A seafood cracker's two 10 mm round arms hang side by side from this piece, on pivots 21 mm apart; it takes a rivet at each, 4.4 mm in diameter through the front and the arm and 3.7 mm through the rear. Measured from the line of the pivots, each arm has a ball nose reaching 8.3 mm up and a spur about 3.1 mm thick reaching 9.6 mm, whose inner flank must be stopped 7.3 mm from the centre line with the arm open 10.3 degrees; a 6 mm coil spring lies across between the arms, 3.6 mm down when open and 3.0 mm when shut, and must not drop out. Squeezed evenly, each arm swings 11.8 degrees inward from open, the arms enter from the sides, shells need the space from 9 mm down, each pivot pulls outward with 1.8 kN, each spur presses inward with 1.7 kN, it goes in dishwashers, and 100,000 are needed yearly.

One folded sheet can carry both rivets, stop both spurs and cage the spring. It is 1.2 mm stainless 420, stamped and folded soft, then hardened: a spur's 1.7 kN on 3.1 × 1.1 mm of edge is about 490 MPa, which would dent soft sheet.

The cheeks stand 10.2 mm apart, giving the arms 0.2 mm of side play. The front holes are 4.5 mm and the rear ones 3.8 mm, so a rivet's shoulder can seat on the rear cheek. The fold's 3.8 mm inside radius leaves room for the ball noses.

Each end of the spine has a 4.2 mm notch, open outward so that the spur can slide in, with its round end 7.3 mm from the centre. Under the spring, two tabs turn inward and leave 4.1 mm between them, less than the coil's 6 mm. They are 9.6 mm wide, to fit the 11 mm between parallel arms, and end 7.4 mm below the pivots.

CAD program (CadQuery, mm):

```python
"""Link. Origin midway between the pivots. Two cheeks joined by a rounded fold; two tabs cage the spring."""

from math import cos, radians, sin
import cadquery as cq

ARM_D = 10
OPEN_ANGLE = 10.3  # each arm, off the centre line
LEAN = radians(OPEN_ANGLE)
PIVOT_SPACING = 21
PIVOT_HOLE_D = 4.5
SHEET = 1.2
SIDE_PLAY = 0.2
LINK_WIDTH, LINK_TOP, LINK_BOTTOM, LINK_CORNER_R = 30.5, 9.7, 4.4, 5
FOLD_R = 3.8  # inside; it leaves a narrow flat spine
TAB_WIDTH, TAB_CORNER_R = 9.6, SHEET / 2
TAB_R = 1.5 * SHEET
TAB_GAP = 4.1  # between the tips of the two tabs
INSIDE_Z = (ARM_D + SIDE_PLAY) / 2
CHEEK_Z = INSIDE_Z + SHEET
SPUR_D = 2.6
SPUR_TIP = 10.5
NOTCH_WIDTH = 4.2
STOP_X = PIVOT_SPACING / 2 - SPUR_TIP * sin(LEAN) - SPUR_D / 2 * cos(LEAN)  # from the centre line
TAIL_HOLE_D = 3.8

tab_y = -LINK_BOTTOM - TAB_R - SHEET
link = (
    cq.Workplane("XY", origin=(0, tab_y, 0))
    .box(LINK_WIDTH, LINK_TOP - tab_y, 2 * CHEEK_Z, centered=(True, False, True))
    .edges("|X and <Y").fillet(TAB_R + SHEET)
    .edges("|X and >Y").fillet(FOLD_R + SHEET)
    .faces("<X or >X").shell(-SHEET)
    .cut(cq.Workplane("XY", origin=(0, tab_y, 0)).box(2 * LINK_WIDTH, 4 * SHEET, TAB_GAP))
)

face = (
    cq.Workplane("XY", origin=(0, -LINK_BOTTOM, 0))
    .box(LINK_WIDTH, 2 * LINK_TOP, 4 * CHEEK_Z, centered=(True, False, True))
    .edges("|Z and <Y").fillet(LINK_CORNER_R)
    .union(cq.Workplane("XY", origin=(0, -LINK_BOTTOM, 0)).box(TAB_WIDTH, LINK_TOP, 4 * CHEEK_Z))
    .edges("|Z")
    .edges(cq.selectors.BoxSelector((-TAB_WIDTH, -LINK_BOTTOM - 1, -1), (TAB_WIDTH, -LINK_BOTTOM + 1, 1)))
    .fillet(TAB_CORNER_R)
)
link = (
    link.intersect(face)
    .edges("|Y")
    .edges(cq.selectors.BoxSelector((-TAB_WIDTH, tab_y, -TAB_GAP), (TAB_WIDTH, tab_y + SHEET, TAB_GAP)))
    .fillet(TAB_CORNER_R)
)

# A stop notch in each end of the spine
notches = (
    cq.Workplane("XZ")
    .rarray(LINK_WIDTH, 1, 2, 1)
    .slot2D(LINK_WIDTH - 2 * STOP_X, NOTCH_WIDTH)
    .extrude(3 * LINK_TOP, both=True)
)
spine = (
    cq.Workplane("XZ")
    .rect(LINK_WIDTH, 4 * CHEEK_Z)
    .extrude(2 * LINK_TOP, both=True)
    .cut(notches)
    .edges("|Y")
    .edges(cq.selectors.BoxSelector((-LINK_WIDTH, -1, -CHEEK_Z), (LINK_WIDTH, 1, CHEEK_Z)))
    .edges("<X or >X")
    .fillet(TAB_CORNER_R)
)
link = link.intersect(spine)

# The front cheek takes the rivets' shoulders and the rear one their tails
for hole_d, depth in ((PIVOT_HOLE_D, CHEEK_Z), (TAIL_HOLE_D, -CHEEK_Z)):
    link = link.cut(
        cq.Workplane("XY").rarray(PIVOT_SPACING, 1, 2, 1).circle(hole_d / 2).extrude(depth)
    )

result = link
```
